- Axle of the sheave at a jib's nose, where the lifting rope turns from level to plumb.
- Measured from the sheave's mid-plane: the ball bearing has a 12 mm bore and is 10 mm wide, with a 4 mm spacer on each side.
- Two 5 mm steel lugs stand outside them, with outer faces at ±14.5 mm and 12.2 mm holes. They are thin and must not be drawn together.
- Bought parts for the far end: an M6 x 12 button-head screw, and a washer 18 mm across and 1.6 mm thick, which cannot slip through the lug's hole.
- Load: the rope pulls with 834 N on both legs, 1,179 N together; 1,867 N if the hook snags.
- The bearing turns; this part stands still.
- A fitter must get it out from the side with hand tools to change the sheave.
- Dusty hall, with no repainting; 150 a year.

A plain pin with a head at one end and a screw at the other comes out sideways once the screw is undone. It is turned from stainless 303, which cuts easily and needs no coating that would spoil the fit.

The shank is 11.98 mm, a sliding fit in the bearing. Taken as a point load between lugs whose centres lie 24 mm apart, 1,179 N gives 43 MPa, and a snag 68 MPa. This counts the 5 mm drilling for the screw, which reaches past the middle.

The lugs measure 29 mm over their outer faces and the shank 29.5 mm. The washer therefore seats on the shank's end, and the screw can be tightened fully without pinching the lugs. With a plain round head, nothing would hold the axle while the screw is tightened or undone, for the shank is loose in lugs and bearing. The head therefore has two milled flats, 16 mm across, for a spanner.

The head is 18 mm across and 4 mm thick. Even over its flats it is well over the 12.2 mm hole, by 1.9 mm on each side. The far end has an M6 thread 14 mm deep and a 0.5 mm chamfer to enter the bearing.

The model, in CadQuery:

```python
"""Tip axle. z = 0 is the head's underside, on a lug's outer face 14.5 mm from the sheave's mid-plane; z runs toward the screw."""

import cadquery as cq

SHEAVE_BEARING_WIDTH, SHEAVE_SPACER = 10, 4  # 6201
SHEAVE_HALF = SHEAVE_BEARING_WIDTH / 2 + SHEAVE_SPACER
SIDE_T = 5
LUG_PLAY = 0.5  # on each side of the sheave, for the pull of the welds
LUG_HALF = SHEAVE_HALF + LUG_PLAY + SIDE_T
PITCH = {3: 0.5, 4: 0.7, 5: 0.8, 6: 1, 8: 1.25, 10: 1.5, 12: 1.75, 16: 2}


def tapped(size, thread):
    """A tapped hole, drilled three pitches deeper than its thread."""
    pitch = PITCH[size]
    r = round(size - pitch + 0.01, 1) / 2
    depth = thread + 3 * pitch
    return (
        cq.Workplane("XZ")
        .polyline([(0, 0), (size / 2, 0), (size / 2, -thread), (r, -thread), (r, -depth), (0, -depth - 0.6 * r)])
        .close()
        .revolve(360, (0, 0, 0), (0, 1, 0))
    )


TIP_AXLE_L = 2 * LUG_HALF + LUG_PLAY  # its screw does not pinch the lugs
TIP_AXLE_OUTSIDE = [(8.5, -4), (9, -3.5), (9, 0), (5.99, 0), (5.99, TIP_AXLE_L - 0.5), (5.5, TIP_AXLE_L)]
TIP_AXLE_FLATS = 16  # across the head, for the spanner that holds it against the screw

result = (
    cq.Workplane("XZ")
    .polyline([(0, -4), *TIP_AXLE_OUTSIDE, (0, TIP_AXLE_L)])
    .close()
    .revolve(360, (0, 0, 0), (0, 1, 0))
    .intersect(cq.Workplane("XY").box(TIP_AXLE_FLATS, 20, 3 * TIP_AXLE_L))  # passes clear of the shank
    .cut(tapped(6, 14).translate((0, 0, TIP_AXLE_L)))
)
```
